The upper buffer bath of a gel tank, live at up to 3 kV, needs a flat cover that users slide off rearward by hand. It rests on a column 220 mm wide and 82.4 mm deep; measured back from the column's front face, buffer begins at 5 mm. A lead's plug, 10 mm in diameter, passes down through the cover 93 mm right of centre and 80 mm back, into a socket block bonded underneath. Guide hooks are bonded below, just outside the column's sides. Sliding breaks the circuit after 9.3 mm, and a 12 mm finger must not get in before that. Bench space is 300 x 300 mm, users want to see the bath, and we need 200 a year.

Seeing the bath and insulating 3 kV call for clear acrylic. The lid is one flat panel, 255 x 115 x 8, milled from cast sheet and polished.

It overhangs the column's front by 6 mm. After 9.3 mm of travel its front edge is 3.3 mm behind the column's face, still short of the buffer at 5, so the circuit is open before the bath is. At the rear it stands out 27 mm, which gives fingers something to pull. The 17.5 mm overhang at each side leaves room to cement the guide hooks.

The only opening is a 10.5 mm hole over the socket. It passes the 10 mm plug and refuses a 12 mm finger. Corners are rounded to 5 mm for the users' hands. Everything else is bonded underneath, so the panel needs cutting from one side only.

The part in build123d (millimetres):

```python
"""Lid, its underside at z = 0; y runs back from its front edge, 6 mm ahead of the column's front face."""

from build123d import *

GEL_T = 0.4
COLUMN_W, COLUMN_H, GLASS_T = 220, 505, 5
WALL_T = 15
FLOOR_Z = 12
BED_Z = FLOOR_Z + WALL_T
REST_H = 5
LID_W, LID_D, LID_R, LID_Y, COVER_T = 255, 115, 5, 64, 8
RIM_T = 5
BACK_T = 12
GLASS_Y = 70
GEL_Y = GLASS_Y + GLASS_T
SHORT_Y = GEL_Y + GEL_T
RIM_Y = SHORT_Y + GLASS_T
BACK_Y = RIM_Y + RIM_T
REAR_Y = BACK_Y + BACK_T
FOOT_Z = BED_Z + REST_H
TOP_Z = FOOT_Z + COLUMN_H
LAND_W = 32
PARTITION = 5
BAY_W = 20
BAY_END = 16
HEX_H = 5
WASHER_T = 0.8
BAY_INSET = LAND_W - PARTITION - BAY_W / 2
CATHODE_AT = (COLUMN_W / 2 - BAY_INSET, REAR_Y + BAY_END, TOP_Z)
SOCKET_L = 25
SOCKET_W = 10
HOLDER_NOSE = 14
WELL_D = 10.5
RECESS = 4.5
WIRE_D = 0.3
STUD_Y = 2 * WASHER_T + WIRE_D
POCKET_L = SOCKET_L + WELL_D - SOCKET_W
POCKET_Y = HOLDER_NOSE + POCKET_L / 2
HOLDER_Y = STUD_Y + HEX_H - RECESS
BORE_Y = (SOCKET_L - SOCKET_W) / 2
WELL_Y = HOLDER_Y + POCKET_Y + BORE_Y
LOW = (Align.CENTER, Align.MIN)
LID_HOLE = (CATHODE_AT[0], CATHODE_AT[1] + WELL_Y - LID_Y)

with BuildPart() as lid:
    with BuildSketch():
        RectangleRounded(LID_W, LID_D, LID_R, align=LOW)
    extrude(amount=COVER_T)
    with Locations((*LID_HOLE, COVER_T)):
        Hole(WELL_D / 2)

result = lid.part
```
